A satellite receiver with a compass stands on a thin leaning mast beside a drone's canopy. This fitting joins the two.

Datum: middle of the receiver's flat underside; x outboard, z up.

- Receiver: 78 mm across, 45 g, without screw holes.
- Its 3 mm lead leaves the underside at (-4, -28) and must stay free.
- Mast: tube of 8 mm outside diameter. Its end lies at (-5.8, 0, -6.7), and it runs down and inboard at 13° from upright.
- A 2 mm cross hole runs through the tube along y, 8 mm from its end. It takes a spring pin 12 mm long.
- The receiver must sit level and keep its heading, through vibration and 3 g landings.
- Nothing magnetic near the compass beyond that pin.
- 150 a year, outdoors in spray.

The receiver must be level on a mast that leans 13°, so the fitting has a flat disc and a slanted sleeve. Sintered PA12 makes that angle without a tool, which suits 150 a year, and it is not magnetic.

The disc is 48 mm across, a wide face for bonding a receiver without screw holes. Its edge ends 24 mm from the centre, so the lead, 28 mm out, passes beside it. It is 2 mm thick at the rim and thickens to 6 mm toward the middle, where the sleeve's load enters.

The sleeve is 13 mm outside and 8.2 mm inside, which leaves a 2.4 mm wall and room for glue. It covers the last 16 mm of the tube. A 2.3 mm cross hole, 8 mm from the tube's end, takes the spring pin. The pin sets the fitting's heading and holds it even if the glue in the sleeve lets go, and at 12 mm long it stays inside the sleeve. The disc is round and plain, so only the bond sets and holds the receiver's own heading: turn the receiver until its lead leaves at (-4, -28), then bond it.

The part in CadQuery (millimetres):

```python
"""Mast head. Its origin is the middle of the receiver's underside."""

import cadquery as cq

SPRING_PIN_AT = 8
SPRING_PIN_CLEAR = 2.3
MAST_D = 8
SLEEVE_PLAY = 0.2
MAST_FOOT = (224, 544)
MAST_LEAN = 13
MAST_L = 143
MAST_SUNK = 18
GNSS_AT = (262, 690)

MAST_PLACE = cq.Location((MAST_FOOT[0], 0, MAST_FOOT[1]), (0, 1, 0), MAST_LEAN)

top = cq.Location((-GNSS_AT[0], 0, -GNSS_AT[1])) * MAST_PLACE * cq.Location((0, 0, MAST_L))
mast_end = cq.Plane(top)

plate = (
    cq.Workplane("XZ")
    .polyline([(0, 0), (0, -6), (12, -6), (24, -2), (24, 0)])
    .close()
    .revolve(360, (0, 0), (0, 1))
)

# The sleeve starts inside the plate
sleeve = (
    cq.Workplane(mast_end)
    .workplane(offset=3)
    .circle(MAST_D / 2 + 2.5)
    .extrude(-(MAST_SUNK + 1))
)

bore = cq.Workplane(mast_end).circle((MAST_D + SLEEVE_PLAY) / 2).extrude(-2 * MAST_SUNK)

# Along the mast's y
pin_place = top * cq.Location((0, 0, -SPRING_PIN_AT), (1, 0, 0), 90)
cross_hole = (
    cq.Workplane(cq.Plane(pin_place))
    .circle(SPRING_PIN_CLEAR / 2)
    .extrude(12, both=True)
)

result = plate.union(sleeve).cut(bore).cut(cross_hole)
```
